This cover closes the top of a round cleaning robot, under a magnetic lid. Datum: body centre, x forward, y right, depth from the cover's upper face, mm.
- Chassis and rear wall offer eleven seats for 2.9 mm screws (heads 5.5 × 2.4), 4.5 deep, at radius 162: ±24°, ±48°, ±75°, 112°, 137°, 180°, 223°, 248°.
- The lid has bosses 8.8 across and 1.4 high, with 6 × 3 magnets, at (±85, ±120). The two mouldings may differ by 0.9 over the diagonal.
- A 50 N push on the lid must reach the deck, 15.5 deep, and spare a heat sink 44 × 64 at (91, 0), 3.8 deep. The board has 5 mm holes at (65.5, 0) and (116.5, 0), and power sockets along its side edges, y ±72, at x 95 to 117.
- Bin flange (x −46.5 to 13.5, y −52.5 to 89.5, nose to x 43.5 over y −22.5 to 38.5) and waste tank (with flange and inlet pad behind x −124.8, y 23 to 89.4) lift out. The bin's lid has hooks at (−46.5, −8), (−46.5, 53) and, with thumb tabs, at (13.5, 77) and (43.5, −9); chassis hooks hold the bin at (−17, 89.6) and (13.6, −33).
- Keys 12 across at (147, ±11); speaker at (8, 128); switch at (57, −2).
- The bumper, when pushed, comes in to radius 169.7 at the front; between x −14 and 6 the ends of the rear wall turn in to y ±165.2.
- UL 94 V-0; 300,000 a year.

A large flat part with many openings at this volume is an injection moulding, here in V-0 PC-ABS. The plate is 3.5 mm thick. Screw heads sink into 2.5 mm counterbores, so the lid lies flat over them.

Four equal sockets would bind, since the mouldings can differ by 0.9 mm. The front left socket is round, 9.2 mm, and places the lid. The front right one is a slot 10.8 mm long that points at it, and the rear two are 10.8 mm across. On the diagonal that leaves 0.2 + 1.0 = 1.2 mm.

Four posts of 4.2 mm stand on the deck, two of them through the board's holes. A 1 mm recess over the heat sink opens the gap there to 1.3 mm. It is 46 mm long in x, 1 mm more than the heat sink at each end, and stops 0.4 mm short of the roots of these two posts. At 48 mm it would run 0.6 mm under them, an undercut that a straight-drawn mould cannot form. The bin's opening clears its flange by 1 mm all round, and the waste tank has a notch open to the rear. Nineteen 2 mm holes let the speaker out, and the switch's opening tapers inward for a fingertip. Ribs 3 mm high stiffen both sides.

The model, in FreeCAD:

```python
"""Top shell. z runs down, and the upper face lies at z = 3.5: z is the depth from that face plus 3.5."""

import math
import FreeCAD as App
import Part
from FreeCAD import Vector

DRAFT = 0.6
GLUE_GAP = 0.08
HOOK_T = 1.4
CLEAR = 3.2
EAR_T = 2  # of every ear or floor under a screw head
SHELL_R = 168.5
WAIST_X, WAIST_Y = (-14, 6), 164  # where the rear wall turns in, behind the bumper
SHELL_Z = 3.5
SHELL = 7
DECK_Z = 19
LUG_Z, LUG_R = 8, 162
LUG_ANGLES, SHELL_ANGLES = (112, 137, 180, 223, 248), (-75, -48, -24, 24, 48, 75)
MAGNETS = [(x, y) for x in (-85, 85) for y in (-120, 120)]
LID_SOCKET = 9.2
LID_SHIFT = 0.8
KEYS, KEY_D = [(147, -11), (147, 11)], 12
SPEAKER = (8, 128)
SWITCH = (57, -2)
SHELL_POSTS = [(65.5, 0), (116.5, 0), (45, -68), (45, 68)]
BIN = (-45, 12, -51, 88)
BIN_NOSE = (42, -21, 37)
BIN_HOOKS = [(-17, BIN[3] + 1.6, 270), (BIN[1] + 1.6, -33, 180)]
LID_HOOKS = [(BIN[0] - 1.52, -8, 0), (BIN[0] - 1.52, 53, 0), (BIN[1] + 1.52, 77, 180), (BIN_NOSE[0] + 1.52, -9, 180)]
LID_TAB = 4
TANK_X = -126.2
TANK_Y = (25, 88)
INLET_PAD = TANK_Y[0] - 2
BOARD = (91, 82, 144)
PROCESSOR_AT = (91, 0)
SINK = (44, 64, 2.2, 4.7)


def polar(r, angle, about=(0, 0)):
    return about[0] + r * math.cos(math.radians(angle)), about[1] + r * math.sin(math.radians(angle))


def both(points):
    """The points and their mirror images on the other side of the robot."""
    return [(x, s * y) for s in (-1, 1) for x, y in points]


def inset(z0, z1, draft):
    return abs(z1 - z0) * math.tan(math.radians(draft))


def outline(corners, z):
    """A closed wire at height z, from right-angled corners (x, y, radius)."""
    points = [Vector(x, y, z) for x, y, r in corners]
    ends, arcs = [], []
    for i, p in enumerate(points):
        r = corners[i][2]
        u = (points[i - 1] - p).normalize()
        v = (points[(i + 1) % len(points)] - p).normalize()
        start, end = p + u * r, p + v * r
        ends.append((start, end))
        middle = p + (u + v) * (r * (1 - math.sqrt(0.5)))
        arcs.append(Part.Arc(start, middle, end).toShape() if r else None)
    edges = []
    for i, arc in enumerate(arcs):
        edges.append(Part.LineSegment(ends[i - 1][1], ends[i][0]).toShape())
        if arc:
            edges.append(arc)
    return Part.Wire(edges)


def prism(wire, height):
    return Part.Face(wire).extrude(Vector(0, 0, height))


def rectangle(length, width, r, z):
    x, y = length / 2, width / 2
    return outline([(-x, -y, r), (x, -y, r), (x, y, r), (-x, y, r)], z)


def rects(places, length, width, z0, z1, r=0, draft=0):
    """Blocks about (x, y) or (x, y, angle); with a draft they narrow from z0 to z1."""
    solids = []
    for p in places:
        base = rectangle(length, width, r, z0)
        if draft:
            d = inset(z0, z1, draft)
            end = rectangle(length - 2 * d, width - 2 * d, max(r - d, 0), z1)
            solid = Part.makeLoft([base, end], True, True)
        else:
            solid = prism(base, z1 - z0)
        if len(p) > 2:
            solid.rotate(Vector(0, 0, 0), Vector(0, 0, 1), p[2])
        solid.translate(Vector(p[0], p[1], 0))
        solids.append(solid)
    return solids


def discs(places, d, z0, z1, draft=0):
    """Round pins about (x, y); with a draft they narrow from z0 to z1."""
    if draft:
        return [Part.makeCone(d / 2, d / 2 - inset(z0, z1, draft), z1 - z0, Vector(x, y, z0)) for x, y in places]
    return [Part.makeCylinder(d / 2, z1 - z0, Vector(x, y, z0)) for x, y in places]


def slot(x, y0, y1, width, z0, z1):
    """A slot along y, from centre to centre."""
    r = width / 2
    wire = Part.Wire([
        Part.LineSegment(Vector(x + r, y0, z0), Vector(x + r, y1, z0)).toShape(),
        Part.Arc(Vector(x + r, y1, z0), Vector(x, y1 + r, z0), Vector(x - r, y1, z0)).toShape(),
        Part.LineSegment(Vector(x - r, y1, z0), Vector(x - r, y0, z0)).toShape(),
        Part.Arc(Vector(x - r, y0, z0), Vector(x, y0 - r, z0), Vector(x + r, y0, z0)).toShape(),
    ])
    return prism(wire, z1 - z0)


def sector(r0, r1, angle, z0, z1):
    """A drafted rim from -angle to angle, which is less than 90."""
    d, height = inset(z0, z1, DRAFT), z1 - z0
    base = Vector(0, 0, z0)
    ring = Part.makeCone(r1, r1 - d, height, base).cut(Part.makeCone(r0, r0 + d, height, base))
    ring.rotate(Vector(0, 0, 0), Vector(0, 0, 1), 180)  # keeps the seam out of the rim
    x, y = polar(r1 + 30, angle)
    far = r1 + 30
    points = [(0, 0), (x, -y), (far, -y), (far, y), (x, y), (0, 0)]
    wedge = Part.Face(Part.makePolygon([Vector(px, py, z0) for px, py in points]))
    # leaning the wedge toward +x drafts both ends of the rim
    return ring.common(wedge.extrude(Vector(d / math.sin(math.radians(angle)), 0, height)))


def bores(places, d, z0, z1):
    """Holes with a lead-in at z0."""
    lead = math.copysign(0.3, z1 - z0)
    points = [(0, z0), (d / 2 + 0.3, z0), (d / 2, z0 + lead), (d / 2, z1), (0, z1), (0, z0)]
    profile = Part.Face(Part.makePolygon([Vector(r, 0, z) for r, z in points]))
    bore = profile.revolve(Vector(0, 0, 0), Vector(0, 0, 1), 360)
    return [bore.translated(Vector(x, y, 0)) for x, y in places]


def lug_places():
    return [polar(LUG_R, a) for a in LUG_ANGLES]


def bin_plan(by, z):
    x0, x1, y0, y1 = BIN[0] - by, BIN[1] + by, BIN[2] - by, BIN[3] + by
    nose_x, nose_y0, nose_y1 = BIN_NOSE[0] + by, BIN_NOSE[1] - by, BIN_NOSE[2] + by
    outer, inner = 5 + by, 5 - by
    return outline([
        (x0, y0, outer), (x1, y0, outer),
        (x1, nose_y0, inner), (nose_x, nose_y0, outer),
        (nose_x, nose_y1, outer), (x1, nose_y1, inner),
        (x1, y1, outer), (x0, y1, outer),
    ], z)


def shell_screws():
    return lug_places() + [polar(LUG_R, a) for a in SHELL_ANGLES]


def lid_sockets(z0, z1):
    """The front pair, next to the keys, places the lid: one is round, one is slotted toward it. The rear pair runs free."""
    *free, first, (x, y) = MAGNETS
    return (discs([first], LID_SOCKET, z0, z1)
            + [slot(x, y - LID_SHIFT, y + LID_SHIFT, LID_SOCKET, z0, z1)]
            + discs(free, LID_SOCKET + 2 * LID_SHIFT, z0, z1))


def lid_tabs(by, z0, z1):
    """The thumb tabs of the two front hooks."""
    places = [(*polar(-HOOK_T - 0.1 - LID_TAB / 2, a, (x, y)), a) for x, y, a in LID_HOOKS[2:]]
    return rects(places, LID_TAB + 0.2 + 2 * by, 8 + 2 * by, z0, z1)


top = SHELL
shell = Part.makeCylinder(SHELL_R, top - SHELL_Z, Vector(0, 0, SHELL_Z))
shell = shell.cut(rects(both([(sum(WAIST_X) / 2, WAIST_Y + 10)]), WAIST_X[1] - WAIST_X[0], 20, SHELL_Z, top, 3))

pads = [sector(SHELL_R - 2.8, SHELL_R - 0.4, 84, top, DECK_Z - 0.3)]
pads += rects(both([(30, 125), (50, 122), (70, 116), (90, 102)]), 1.8, 44, top, top + 3, draft=DRAFT)
pads += rects(both([(60, 104), (60, 124)]), 60, 1.8, top, top + 3, draft=DRAFT)
pads += rects(both([(-70, 142), (-95, 122)]), 1.8, 14, top, top + 3, draft=DRAFT)
pads += discs(shell_screws(), 9.2, top, LUG_Z, DRAFT)
pads += discs(MAGNETS, 9.6, top, SHELL_Z + 7, DRAFT)
shell = shell.fuse(pads).removeSplitter()

shell = shell.cut(discs(shell_screws(), 6.2, SHELL_Z, LUG_Z - EAR_T, DRAFT))
shell = shell.cut(discs(shell_screws(), CLEAR, SHELL_Z, LUG_Z))
shell = shell.cut(lid_sockets(SHELL_Z, SHELL_Z + 1.4))
shell = shell.cut(bores(MAGNETS, 6 + GLUE_GAP, SHELL_Z + 1.4, SHELL_Z + 4.4))
shell = shell.cut(prism(bin_plan(2.5, SHELL_Z), top - SHELL_Z))
shell = shell.cut(rects(BIN_HOOKS, 8, 11, SHELL_Z, top, 1))
shell = shell.cut(rects(LID_HOOKS, 6.4, 14, SHELL_Z, top, 1))
shell = shell.cut(lid_tabs(1, SHELL_Z, top))

# the waste tank lifts out through a notch; a finger reaches the main switch
x0, x1, y0, y1 = -180, TANK_X + 2.5, INLET_PAD - 1, TANK_Y[1] + 2.5
shell = shell.cut(rects([((x0 + x1) / 2, (y0 + y1) / 2)], x1 - x0, y1 - y0, SHELL_Z, top, 4))
shell = shell.cut(rects([SWITCH], 9, 14, SHELL_Z, top, 3, 20))

# posts take a load on the lid down to the deck, past the heat sink
shell = shell.fuse(discs(SHELL_POSTS, 4.2, top, DECK_Z, DRAFT))
shell = shell.cut(rects([PROCESSOR_AT], SINK[0] + 2, SINK[1] + 4, top - 1, top, 2))  # ends short of the posts' roots
shell = shell.cut(discs(KEYS, KEY_D + 0.4, SHELL_Z, top))
shell = shell.cut(rects(both([(BOARD[0] + 13, BOARD[2] / 2 - 5)]), 42, 14, top - 1.6, top, 2))
speaker_holes = [SPEAKER, *[polar(r, a, SPEAKER) for r, step in ((5, 60), (10, 30)) for a in range(0, 360, step)]]
shell = shell.cut(discs(speaker_holes, 2, SHELL_Z, top))

result = shell.removeSplitter()
Part.show(result)
```
